- Collects current from the upper face of a varistor and offers a hot spot where a solder joint melts if the varistor overheats.
- Datum: middle of the varistor's upper face.
- Varistor: 34 x 34 mm, silvered, soldered to the electrode.
- Resin is poured to 1.6 mm above the face and must not cover the joint.
- Brass strip: 8 mm wide, centred 6.5 mm forward of the middle. Its flat foot covers 4.6 to 8.4 mm to one side, with its underside 2.2 mm above the face.
- Solder between strip and electrode: 0.2 mm.
- When the joint melts, an insulating plate slides across at the strip's underside, so nothing may stand higher.
- Surge 40 kA, 8/20 µs, about 22,000 A²s; 200,000 a year.

The joint must feel the varistor's heat quickly, so the pad and the collecting plate are one piece of 0.5 mm copper. There is no seam between them to slow the heat.

The plate is 29 mm square, 2.5 mm inside the varistor's edges. A bridge is lanced up from it in the progressive die, then the part is tinned. The flat of the bridge is 8 x 5.6 mm and lies under the strip's foot. Its top is 2.0 mm above the varistor: 0.4 mm clear of the resin, and just right for 0.2 mm of solder.

Both ends of the bridge stay attached by 45° legs. They carry current and heat from two sides and hold the pad level. Together they have about 4 mm² of copper, which a 40 kA pulse warms by some 7 K.

The part in build123d (millimetres):

```python
"""Front electrode."""

from build123d import *

MOV_X = 22.5
ELECTRODE = 29
FOIL = 0.5
TRIP_X = 29
TRIP_W = 8
PAD_Y = 5.8
PAD_W = 5.6
PAD_H = 1.5
PAD_L = TRIP_W + 2 * PAD_H


def outline(corners, mode=Mode.ADD):
    """A polygon whose corners are (x, y) or (x, y, radius)."""
    face = Face(Wire.make_polygon([c[:2] for c in corners]))
    for x, y, radius in (c for c in corners if len(c) == 3):
        face = face.fillet_2d(radius, [face.vertices().sort_by_distance((x, y, 0))[0]])
    add(face, mode=mode)


def symmetric(half):
    """The corners of one half, and their mirror images in x."""
    return half + [(-c[0], *c[1:]) for c in reversed(half) if c[0]]


def at_depth(y):
    """The x-z plane at y; a positive extrusion runs toward -y."""
    return Plane.XZ.offset(-y)


with BuildPart() as plate:
    with BuildSketch():
        RectangleRounded(ELECTRODE, ELECTRODE, 2)
        with Locations((TRIP_X - MOV_X, PAD_Y)):
            Rectangle(PAD_L, PAD_W, mode=Mode.SUBTRACT)
    extrude(amount=FOIL)
    with BuildSketch(at_depth(PAD_Y)), Locations((TRIP_X - MOV_X, 0)):      # the pad is a lanced bridge
        outline(symmetric([(TRIP_W / 2, PAD_H), (PAD_L / 2, 0), (PAD_L / 2, FOIL), (TRIP_W / 2, PAD_H + FOIL)]))
    extrude(amount=PAD_W / 2, both=True)

result = plate.part
```
